This cover closes the left cheek of a robot's turret, over the shoulder's belt drive. Datum is the shoulder axis, x forward, z up.

The machined rim follows a 66 mm radius round the datum and runs down to a foot at z = -176.5, between x = -123 and 11. The rear edge swings through about (-107, -66), the front edge through (18, -116). M4 threads, 9 mm deep, lie at (-117.5, -171), (5.5, -171), (26.5, -78), (55.7, -23.6), (34.7, 49.6), (-45.7, 39.7) and (-96.5, -51). A gasket 0.8 mm thick when clamped lies between.

Measured from the cover's seating face, the pulleys reach 14.2 mm out and their shafts 14.7. One pulley, 33 mm in radius with its belt, is at the datum; the other, 27 mm, is at (-51, -127.5). Water must run off, the arm gets knocked by trolleys, and fitters remove the cover to change the belt. 400 a year.

At 400 a year a curved, stiff cover suits sand casting in A356: the pattern is cheap, and a 4 mm roof with 5 mm sides stands a knock. The seat is faced for the gasket, the holes are drilled and the outside is painted.

The roof is a shallow vault of 900 mm radius, 21.5 mm high at its ridge, which is stiffer than a flat plate. The cover stands upright, so water runs down it. Inside, it leaves about 2 mm over the far edge of the lower pulley.

Round the shoulder axis a drop-shaped boss rises to about 33 mm, with a ribbed dome. It gives the upper pulley and shaft end more room and stiffens the widest part of the roof.

The seven screws are sunk to seats 12 mm above the joint. An M4 × 20 then has 20 - 12 - 0.8 = 7.2 mm in the thread. Each stands in a solid boss, so tightening doesn't bend the roof. The notches are 13 mm wide, enough to leave no feather edge of metal beside the head.

CAD program (FreeCAD, mm):

```python
"""Turret belt cover. Its seating face lies on z = 0 and its outside looks toward +z. The shoulder axis is at x = 55, y = -388; x is forward and -y is up."""

import math

import FreeCAD as App
import Part
from FreeCAD import Vector


class Round:
    """A circle that an outline runs round."""

    def __init__(self, x, y, r):
        self.x, self.y, self.r = x, y, r


class Corner(Round):
    """A corner point of an outline and the radius in it."""


def polar(radius, angle, x=0, y=0):
    return x + radius * math.cos(math.radians(angle)), y + radius * math.sin(math.radians(angle))


UP = Vector(0, 0, 1)
SHOULDER_X = 55
SHOULDER_Z = 388
DRAFT = math.tan(math.radians(1.2))
STOCK = 2.5
LIGHT_WALL = 5
COVER_WALL = 4
CORE_RADIUS, CORE_REACH = 3, 8  # least radius of a core, and how far it runs out of an opening
CLEARANCE = 4.5
CHEEK_R = 66
DISC_TOP = 210
TURRET_SIDE = [Corner(-68, DISC_TOP + 1.5, 6), Corner(66, DISC_TOP + 1.5, 6), Corner(67, 274, 200), Round(SHOULDER_X, SHOULDER_Z, CHEEK_R), Corner(-63, 326, 330)]
# x, y and the direction of the nearest rim, where the seams of the round faces lie
TURRET_SCREWS = [(-62.5, 217, 225), (60.5, 217, -45), (81.5, 310, -26), *((*polar(CHEEK_R - 5.5, a, SHOULDER_X, SHOULDER_Z), a) for a in (-23, 55, 139)), (-41.5, 337, 159)]
DOME_STEP, RIB_WIDTH = 1.5, 3

HEIGHT, CROWN, RIDGE, EDGE = 21.5, 900, 25, 3
SEAT, NOTCH = 12, 13
FOOT = [Round(SHOULDER_X, SHOULDER_Z, 59), Corner(-22, 365, 150), Round(-14, 270, 4), Corner(55, 306, 200)]
PLATEAU = [Round(SHOULDER_X, SHOULDER_Z, 52), Corner(-9, 365, 150), Round(-6, 291, 3), Corner(52, 317, 200)]
TOP, DOME, RISE, EYE = 26, 48, 5, 21
RIBS = range(25, 385, 60)


def arcs(rows, inset=0, least=CORE_RADIUS):
    """Start, middle and end of each arc of an outline that is set in by inset."""
    lines, found = [], []
    for a, b in zip(rows, rows[1:] + rows[:1]):
        ra, rb = (0 if isinstance(row, Corner) else row.r for row in (a, b))
        way = math.atan2(b.y - a.y, b.x - a.x) + math.asin((ra - rb) / math.hypot(b.x - a.x, b.y - a.y))
        normal = Vector(math.sin(way), -math.cos(way), 0)
        lines.append((way, normal, normal.dot(Vector(a.x, a.y, 0)) + ra - inset))
    for row, (way0, n0, c0), (way1, n1, c1) in zip(rows, lines[-1:] + lines, lines):
        turn = (way1 - way0) % math.tau
        radius, centre = row.r - inset, Vector(row.x, row.y, 0)
        if isinstance(row, Corner):
            # hollow arcs have a negative radius
            radius, turn = (max(radius, min(least, row.r)), turn) if turn < math.pi else (-row.r - inset, turn - math.tau)
            centre = Vector((c0 - radius) * n1.y - (c1 - radius) * n0.y, (c1 - radius) * n0.x - (c0 - radius) * n1.x, 0) * (1 / math.sin(turn))
        found.append([centre + Vector(math.sin(way0 + turn * k), -math.cos(way0 + turn * k), 0) * radius for k in (0, 0.5, 1)])
    return found


def outline(rows, inset, z):
    lift = Vector(0, 0, z)
    bends, path = [[p + lift for p in bend] for bend in arcs(rows, inset)], []
    for bend, following in zip(bends, bends[1:] + bends[:1]):
        path += [Part.Arc(*bend).toShape(), Part.LineSegment(bend[2], following[0]).toShape()]
    return Part.Wire(path)


def crown(radius, height, x=0):
    """What lies under a cover's vault."""
    vault = Part.makeCylinder(radius, 1200)
    vault.Placement = App.Placement(Vector(x, -600, height - radius), App.Rotation(90, 90, 0))
    return vault


def vaulted(levels, height, edge):
    """The side outline lofted through levels of (height, inset), under the vault and with a rounded top edge."""
    body = Part.makeLoft([outline(TURRET_SIDE, inset, z) for z, inset in levels], True, True)
    body = body.common(crown(CROWN, height, RIDGE)).Solids[0]
    top = max(body.Faces, key=lambda f: f.CenterOfMass.z)
    return body.makeFillet(edge, top.Edges)


def dome(radius, rise, x, y, z, way=1):
    """A spherical cap on a short cylinder; it rises toward +z, or toward -z if way is -1."""
    ball = (radius**2 + rise**2) / (2 * rise)
    half = math.asin(radius / ball) / 2
    points = [(radius, 0), (radius, -1), (0, -1), (0, rise), (ball * math.sin(half), rise - ball * (1 - math.cos(half)))]
    rim, foot, base, top, middle = [Vector(x + r, y, z + way * h) for r, h in points]
    profile = Part.Wire(Part.makePolygon([rim, foot, base, top]).Edges + [Part.Arc(top, middle, rim).toShape()])
    return Part.Face(profile).revolve(Vector(x, y, z), UP, 360)


def axis_boss():
    """The drop-shaped plateau over a joint, with its ribbed dome and dimpled eye."""
    x, y, rim = SHOULDER_X, SHOULDER_Z, TOP + DOME_STEP
    centre = Vector(x, y, 0)
    boss = Part.makeLoft([outline(FOOT, -1, HEIGHT - 8), outline(FOOT, 0, HEIGHT - 3.5), outline(PLATEAU, 0, TOP)], True, True)
    boss = boss.fuse(Part.makeCone(DOME + 2.5, DOME + 0.5, DOME_STEP + 1, Vector(x, y, TOP - 1)))
    boss = boss.fuse(dome(DOME, RISE, x, y, rim))

    eye = Part.makeCylinder(EYE, 3 * RISE, Vector(x, y, TOP - 1)).rotated(centre, UP, RIBS[0])
    rib = Part.makeBox(DOME - 1, RIB_WIDTH, 3 * RISE, Vector(x, y - RIB_WIDTH / 2, TOP - 1))
    ribs = eye.multiFuse([rib.rotated(centre, UP, angle) for angle in RIBS]).removeSplitter()
    ribs = ribs.common(dome(DOME + 4, RISE + 1, x, y, rim + 0.2))

    return boss.fuse(ribs).cut(dome(EYE - 3, 2.5, x, y, rim + RISE + 1, -1))


def cover_bosses():
    r = NOTCH / 2 + 2.5
    return [
        Part.makeCone(r, r + 2 * TOP * DRAFT, TOP + 2 * CORE_REACH, Vector(x, y, -2 * CORE_REACH)).rotated(Vector(x, y, 0), UP, way)
        for x, y, way in TURRET_SCREWS
    ]


def cover_cuts():
    cuts = []
    for x, y, way in TURRET_SCREWS:
        cuts.append(Part.makeCylinder(NOTCH / 2, 28, Vector(x, y, SEAT)).rotated(Vector(x, y, 0), UP, way))
        cuts.append(Part.makeCylinder(CLEARANCE / 2, SEAT + 1, Vector(x, y, 0)))
    return cuts


def turret_cover_skin():
    skin = vaulted([(-STOCK, 0), (TOP, 1)], HEIGHT, EDGE)
    return skin.fuse(axis_boss())


def turret_cover_room():
    room = vaulted([(-CORE_REACH, LIGHT_WALL), (TOP, LIGHT_WALL + 1)], HEIGHT - COVER_WALL, 2)
    x, y, r = PLATEAU[0].x, PLATEAU[0].y, PLATEAU[0].r
    hollow = Part.makeCone(r, r - 6, TOP - COVER_WALL - 10, Vector(x, y, 10))
    hollow = hollow.fuse(Part.makeCone(r - 6, r - 32, COVER_WALL + 1, Vector(x, y, TOP - COVER_WALL)))
    room = room.fuse(hollow)
    for boss in cover_bosses():
        room = room.cut(boss)
    return room


# drawn with +y up, then mirrored to the belt side
shell = turret_cover_skin().cut(turret_cover_room())
shell = shell.cut(Part.makeBox(250, 300, 10, Vector(-100, 180, -10)))
for tool in cover_cuts():
    shell = shell.cut(tool)

result = shell.removeSplitter().mirror(Vector(0, 0, 0), Vector(0, 1, 0))
Part.show(result)
```
